- One of two parallel supports that hold a robot arm's linear guides above a plastic deck.
- Along its length, from the left end: end plates close on it at 0 and 280 mm, each with one M5 screw on the beam's axis, 10 mm above the deck.
- On top, with its underside 20 mm above the deck: a steel guide rail 9 mm wide and 275 long, centred, with M3 screws at 10, 90, 190 and 270 mm.
- From below, the deck's M5 screws at 28 and 252 mm.
- The two beams are 44 mm apart between centres. A nut housing 23 mm wide travels midway between them.
- Load: up to 25 N of carriage, arm and payload on the pair, anywhere along the stroke.
- Four a year. The rail must be adjustable sideways until it runs parallel to its twin.

Screws enter this beam from above, from below and at both ends. A solid bar would need six cross holes drilled and tapped in line. A 20 x 20 mm T-slot profile has slots on all faces, so T-nuts slide to wherever rail and deck want them, and the play in the slot lets the rail be set parallel before it is tightened.

I saw it to 280 mm, the distance between the end plates. The profile's 4.2 mm core is the tapping size for M5, so each end needs only a thread, 14 mm deep.

The 20 mm height puts the rail where it is wanted and the core 10 mm above the deck. At 20 mm wide, each beam clears the nut housing by 0.5 mm. The rail bridges the 6.2 mm slot and rests on 1.4 mm of the face at each side.

The part in build123d (millimetres):

```python
"""Slide beam: z runs along its axis from the left end, y up; the deck lies at y = -10."""

import math
from build123d import *

POST_CORE, END_THREAD = 4.2, 14  # 20-series T-slot profile, tapped M5
BEAM_L = 280
ADD, CUT = Mode.ADD, Mode.SUBTRACT


def polar(radius, angle, start=(0, 0)):
    return (start[0] + radius * math.cos(math.radians(angle)), start[1] + radius * math.sin(math.radians(angle)))


def level(z, on=Plane.XY):
    return on.offset(z)


def boss(d, z0, z1, at=((0, 0),), on=Plane.XY, mode=ADD):
    with Locations(level((z0 + z1) / 2, on)), Locations(*at):
        Cylinder(d / 2, abs(z1 - z0), mode=mode)


def bore(d, z0, z1, at=((0, 0),), on=Plane.XY):
    boss(d, z0, z1, at, on, CUT)


SLOT_HALF = [(9.5, 10), (3.1, 10), (3.1, 8.2), (5.5, 8.2), (5.5, 6.6), (2.8, 3.9)]  # 20-series profile, slot 6
PROFILE = [polar(math.hypot(x, y), math.degrees(math.atan2(y, x)) + turn) for turn in range(0, 360, 90) for x, y in SLOT_HALF + [(-x, y) for x, y in SLOT_HALF[::-1]]]
length = BEAM_L

with BuildPart() as bar:
    with BuildSketch():
        Polygon(*PROFILE, align=None)
        Circle(POST_CORE / 2, mode=CUT)
    extrude(amount=length)
    bore(5, 0, END_THREAD)
    bore(5, length - END_THREAD, length)

result = bar.part
```
